Frame of a bench gem faceting machine: it carries lap, motor and mast, and catches the lap's water. Datum: lap axis at bench level; x right, y back, z up.

- Bearing housing: seats at z 50; flange 62 across, 5 thick; spigot 35.9 down to z 30; four M5 x 12 screws on radius 25.
- Lap: 152.4 across, underside z 104. A loose splash ring, 179 across, stands at z 81.
- Belt: z 14, on pulleys 110 and 29 across, the small one at (38, 269). Fingers must not reach it.
- Motor bracket: on z 32, M4 bolts at x 5 and 71, y 245 and 284, sliding back 10. The 6.35 shaft points down.
- Mast foot: clamped flat at z 38 by one M8 stud, 11 of thread, at (-68, 166) or (-68, 261); 2 N m.
- Four rubber feet, 20 high, M5; one M4 earth screw.

Wet grit. 200 a year, within 480 x 250 mm.

One piece has to be bowl, deck and belt guard, and hold water. At 200 a year that suits a sand casting in A356, painted, with its machined faces masked. It parts at the deck, z 32, with 1.5 degrees of draft both ways.

The deck is 6 mm thick. Under the mast it rises to a pad 12 mm thick, which gives the M8 stud its 11 mm of thread. The bowl's floor is also 6 mm, and its wall narrows from about 9 mm to 6.6 at z 81, where a milled rebate locates the splash ring.

The boss for the housing stands at z 50. The 9 mm drain through the front wall has its top at 47.5, so water leaves before it reaches the seat. A rib round both pulleys runs down to z 6 and closes off the belt.

Slots 5.5 mm wide let the bracket slide to tension the belt. Pad, boss, bore and rebate are machined after casting.

CAD program (CadQuery, mm):

```python
"""Base."""

from math import acos, atan2, cos, hypot, pi, radians, sin, tan
import cadquery as cq

FOOT_H, UNDER, DECK, PAD, DRAFT = 20, 26, 32, 38, 1.5  # heights over the bench
HALF_W, REAR, CORNER_R = 92, 314, 16
FRONT = [(-HALF_W, -76), (-15, -92), (15, -92), (HALF_W, -76)]
NOTCH = [(-64, REAR), (-69, 296), (-HALF_W, 296)]
PAD_EDGE = [(-HALF_W - 9, 125), (-9, 125), (-9, 192), (-19, 215), (-19, REAR + 9), (-HALF_W - 9, REAR + 9)]  # it ends with the deck
BOWL_R, BOWL_IN_R, FLOOR, RIM, BLEND = 94, 85, 38, 85, 5
REBATE_R, REBATE_Z = 90, 81  # seat of the splash ring
BOSS_D, BOSS_Z, BOSS_SLOPE, BOSS_BORE, BOLT_R, BOLT_TAP = 66, 50, 0.25, 36, 25, 10  # seat of the bearing housing, above the drain
DRAIN_D, DRAIN_Z, DRAIN_L = 9, 43, 14
FEET = [(x, -62) for x in (-78, 78)] + [(x, 302) for x in (-54, 54)]
FOOT_BOSS_D = 18
FOOT_TAP = 11
CLAMP_HOLES = [(-68, 166), (-68, 261)]  # the rear one stands the mast back for cutting girdles
MOTOR_X, MOTOR_Y, SLOT_X, SLOT_W, SLOT_Y = 38, 269, 33, 5.5, (216, 294)  # the slots end before the pulley can reach a foot
SHAFT_SLOT = (32, 14)
FENCE = [(0, 0, 74), (MOTOR_X + 35, REAR - 19, 16), (MOTOR_X - 31, REAR - 19, 16)]  # a rib that keeps fingers from the belt
FENCE_T, FENCE_Z, FENCE_GAP = 6, 6, 30
BASE_EARTH, EARTH_TAP = (-28, REAR - 12), 9  # under the pad, out of the sliding bracket's way


def rod(d, z0, z1, points=((0, 0),)):
    return cq.Workplane("XY", origin=(0, 0, z0)).pushPoints(list(points)).circle(d / 2).extrude(z1 - z0)


def cone(d0, d1, z0, z1):
    return cq.Workplane(obj=cq.Solid.makeCone(d0 / 2, d1 / 2, z1 - z0, cq.Vector(0, 0, z0)))


def outline(points, *rounds):
    """The polygon through the points, rounded by (radius, corners)."""
    sketch = cq.Sketch().polygon([*points, points[0]])
    for radius, corners in rounds:
        for p in corners:
            sketch = sketch.reset().vertices(cq.selectors.NearestToPointSelector((*p, 0))).fillet(radius)
    return sketch.reset()


def band(z, circles):
    """The convex outline round circles (x, y, r), which are given anticlockwise."""
    normals = [atan2(y1 - y0, x1 - x0) - acos((r0 - r1) / hypot(x1 - x0, y1 - y0)) for (x0, y0, r0), (x1, y1, r1) in zip(circles, circles[1:] + circles[:1])]
    wire = cq.Workplane("XY", origin=(0, 0, z))
    for i, ((x, y, r), a, b) in enumerate(zip(circles, normals[-1:] + normals, normals)):
        turn = (b - a) % (2 * pi)
        start, middle, end = [(x + r * cos(t), y + r * sin(t)) for t in (a, a + turn / 2, a + turn)]
        wire = wire.lineTo(*start) if i else wire.moveTo(*start)
        wire = wire.threePointArc(middle, end)
    return wire.close().val()


def drafted_band(inset, draft):
    """The fence's outline, moved in by inset at the deck and by draft more at the foot."""
    foot = band(FENCE_Z, [(x, y, r - inset - draft) for x, y, r in FENCE])
    top = band(DECK, [(x, y, r - inset) for x, y, r in FENCE])
    return cq.Workplane(obj=cq.Solid.makeLoft([foot, top], True))


HOUSING_BOLTS = [(BOLT_R * cos(radians(a)), BOLT_R * sin(radians(a))) for a in (45, 135, 225, 315)]


def make_casting(stock=0):
    """The base before machining, parted at the deck, with stock on the pad and the boss."""
    lean = tan(radians(DRAFT))
    parting = cq.Workplane("XY", origin=(0, 0, DECK))

    deck = outline(
        [*FRONT, (HALF_W, REAR), *NOTCH],
        (CORNER_R, [FRONT[0], FRONT[3], (HALF_W, REAR), NOTCH[2]]),
        (BLEND, NOTCH[:2]),
    )
    casting = parting.placeSketch(deck).extrude(UNDER - DECK, taper=DRAFT)

    pad = outline(PAD_EDGE, (CORNER_R, PAD_EDGE[1:4]))
    blends = (
        rod(3 * REAR, UNDER, DECK)
        .union(cone(2 * BOWL_R, 2 * (BOWL_R - lean * 2 * BLEND), DECK, DECK + 2 * BLEND))
        .union(parting.placeSketch(pad).extrude(PAD + stock - DECK, taper=DRAFT))
        .edges(cq.selectors.BoxSelector((-2 * HALF_W, -2 * HALF_W, DECK - 0.1), (2 * HALF_W, 2 * REAR, DECK + 0.1), boundingbox=True))
        .fillet(BLEND)
        .intersect(parting.placeSketch(deck).extrude(2 * BLEND, taper=DRAFT))
    )
    casting = casting.union(blends)

    boss_foot = (BOSS_D / 2 + BOSS_SLOPE * (BOSS_Z - FLOOR), FLOOR)
    bowl = outline(
        [(0, DECK), (BOWL_IN_R, DECK), (BOWL_IN_R + 1, UNDER), (BOWL_R - lean * (DECK - UNDER), UNDER), (BOWL_R, DECK), (BOWL_R - lean * (RIM - DECK), RIM),
         (BOWL_IN_R + lean * (RIM - FLOOR), RIM), (BOWL_IN_R, FLOOR), boss_foot, (BOSS_D / 2 - BOSS_SLOPE * stock, BOSS_Z + stock), (0, BOSS_Z + stock)],
        (3, [(BOWL_IN_R, FLOOR), (BOWL_IN_R, DECK), boss_foot]),
        (1.5, [(BOWL_R, RIM)]),
    )
    casting = casting.cut(rod(2 * BOWL_IN_R + 4, UNDER, RIM))
    casting = casting.union(cq.Workplane("XZ").placeSketch(bowl).revolve(360, (0, 0, 0), (0, 1, 0)))

    for x, y in FEET:
        casting = casting.union(cone(FOOT_BOSS_D - 1, FOOT_BOSS_D, FOOT_H, UNDER).translate((x, y, 0)))
    casting = casting.edges().filter(lambda e: e.geomType() == "CIRCLE" and abs(2 * e.radius() - FOOT_BOSS_D) < 1e-3).fillet(2)

    draft = lean * (DECK - FENCE_Z)
    gap = (
        cq.Workplane("XY", origin=(FEET[3][0], REAR, FENCE_Z))
        .rect(FENCE_GAP + 2 * draft, FENCE_GAP + 2 * draft)
        .extrude(DECK - FENCE_Z, taper=DRAFT)
    )
    fence = drafted_band(0, draft).cut(drafted_band(FENCE_T, -draft)).cut(gap)  # a foot fills this gap
    rib = fence.val()

    def at_fence_root(edge):
        middle = edge.positionAt(0.5)
        return UNDER - 0.1 < middle.z < DECK - 0.1 and cq.Vertex.makeVertex(*middle.toTuple()).distance(rib) < 1e-3

    # the fillet runs on along the tangent edges under the bowl
    return casting.union(fence).edges().filter(at_fence_root).fillet(2)


slots = (
    cq.Workplane("XY", origin=(0, 0, UNDER))
    .pushPoints([(MOTOR_X + x, sum(SLOT_Y) / 2) for x in (-SLOT_X, SLOT_X)])
    .slot2D(SLOT_Y[1] - SLOT_Y[0] + SLOT_W, SLOT_W, 90)
    .extrude(DECK - UNDER)
)
shaft_slot = (
    cq.Workplane("XY", origin=(0, 0, UNDER))
    .pushPoints([(MOTOR_X, MOTOR_Y)])
    .slot2D(*SHAFT_SLOT, 90)
    .extrude(DECK - UNDER)
)
drain = cq.Workplane("XZ", origin=(0, -BOWL_R, DRAIN_Z)).circle(DRAIN_D / 2).extrude(-DRAIN_L)

result = (
    make_casting()
    .cut(rod(2 * REBATE_R, REBATE_Z, RIM))
    .cut(rod(BOSS_BORE, DECK, BOSS_Z))
    .cut(rod(5, BOSS_Z - BOLT_TAP, BOSS_Z, HOUSING_BOLTS))
    .cut(rod(4, UNDER, UNDER + EARTH_TAP, [BASE_EARTH]))
    .cut(rod(8, UNDER, PAD, CLAMP_HOLES))
    .cut(rod(5, FOOT_H, FLOOR, FEET[:2]))
    .cut(rod(5, FOOT_H, FOOT_H + FOOT_TAP, FEET[2:]))
    .cut(slots)
    .cut(shaft_slot)
    .cut(drain)
)
```
